To set a robot joint to zero, the fitter lines up a mark on the turning hub with a Ø2 dot on the cheek beside it. I need the mark on the hub; there are two such joints on each arm, so 600 a year.

It lies in a round-ended pocket, 22.6 by 8.6 mm and 1 mm deep, with two M2.5 threads 12 mm apart on its long centre line. The pocket's short direction points to within 4° of the joint's axis, 50 to 56 mm away. The cheek sweeps past 3 mm above the hub, so little may stand proud.

The encoder sorts out the rest once the joint is within half a motor turn, which is 1.8° here. The mark must stay readable for years in a dry room.

At 50 mm from the axis, 1.8° is about 1.6 mm. A line 0.15 mm wide is far finer than that, so the eye and the dot set the error, not the line. I make it 5 mm long across the middle of the plate, toward the axis, and 0.3 mm deep so that wiping doesn't remove it.

The plate is 22 by 8 mm, 0.3 mm clear of the pocket all round, and 1 mm thick, so it lies flush. Only low screw heads stand up, and they pass under the cheek.

5052 aluminium needs no paint. One laser set-up engraves the line first and then cuts the outline and two 2.9 mm holes, which keeps the line true to them.

CAD program (CadQuery, mm):

```python
"""Zero plate."""

import cadquery as cq

CLEAR = {2.5: 2.9, 3: 3.4, 4: 4.5, 5: 5.5, 6: 6.6, 8: 9}
ZERO_PLATE, ZERO_SCREWS = (22, 8, 1), [(-6, 0), (6, 0)]
ZERO_TICK = (0.15, 5, 0.3)

width, length, deep = ZERO_TICK
plate = (
    cq.Workplane("XY")
    .slot2D(ZERO_PLATE[0], ZERO_PLATE[1])
    .extrude(ZERO_PLATE[2])
    .faces(">Z")
    .workplane(origin=(0, 0, ZERO_PLATE[2]))
    .pushPoints(ZERO_SCREWS)
    .hole(CLEAR[2.5])
)
tick = (
    cq.Workplane("XY", origin=(0, 0, ZERO_PLATE[2] - deep))
    .rect(width, length)
    .extrude(deep)
)

result = plate.cut(tick)
```
